- Job: the floor of a drum truck's frame. It joins the mast to the lifting cylinder's base block above and to a castor below.
- Datum: the mast's axis at the deck's top face; x runs rearward.
- Mast: 60 mm square tube, 52 inside, standing on the deck. Rain gets into it.
- Two 32 mm leg tubes lie on the top face and meet the mast's sides at x = -8.
- Base block: on top, 80 wide, from x = 62 to 226, 20 thick, with 9 mm holes at (163, ±24).
- Castor: top plate 85 long, 100 wide and 4 thick, centred below x = 173, with 9 mm holes at x = 143 and 203, y = ±40. The base block partly covers these from above.
- Load: 4 kN down at x = 106 in overload.
- Wet floors and wash-down.
- 3,000 a year.

The deck is a cantilever behind the mast. The load acts 76 mm behind the mast's rear face: 4,000 × 76 = 304 N·m. A plate 100 x 10 has a modulus of 1,667 mm³, so it sees 182 MPa, and S355 holds that well.

The base block partly covers the castor's holes, so nuts have no room. All six holes are tapped M8 in the plate instead, and 10 mm gives more than a screw's diameter of thread. Screws from either side must end within the plate.

The width matches the castor's 100 mm plate. The length runs from the mast's front face, x = -30, to 221, just past the castor's plate. A 42 mm hole under the mast lets water out and leaves a ledge inside the tube's 52 mm.

It is laser-cut flat plate, drilled and tapped, then welded and powder coated with the frame. Plugs keep the powder out of the six threads.

The model, in CadQuery:

```python
"""Deck. Its origin is on the mast's axis at the bottom face, 10 mm below the brief's datum."""

import cadquery as cq

DECK_T = 10
DECK_W = 100
DECK_END = 221
DRAIN_D = 42  # lets water out of the mast
MAST = 60
CASTOR_X = 173
CASTOR_HOLES = (60, 80)
BASE_BOLT_X = 163
BASE_BOLT_Y = 24
BASE_BOLTS = [(BASE_BOLT_X, side * BASE_BOLT_Y) for side in (-1, 1)]
CASTOR_BOLTS = [(CASTOR_X + u * CASTOR_HOLES[0] / 2, v * CASTOR_HOLES[1] / 2) for u in (-1, 1) for v in (-1, 1)]
DECK_THREAD = 8

result = (
    cq.Workplane("XY", origin=((DECK_END - MAST / 2) / 2, 0, 0))
    .rect(DECK_END + MAST / 2, DECK_W)
    .extrude(DECK_T)
    .edges("|Z")
    .fillet(3)
    .faces(">Z")
    .workplane(origin=(0, 0, 0))
    .hole(DRAIN_D)
    .pushPoints(BASE_BOLTS + CASTOR_BOLTS)
    .hole(DECK_THREAD)
)
```
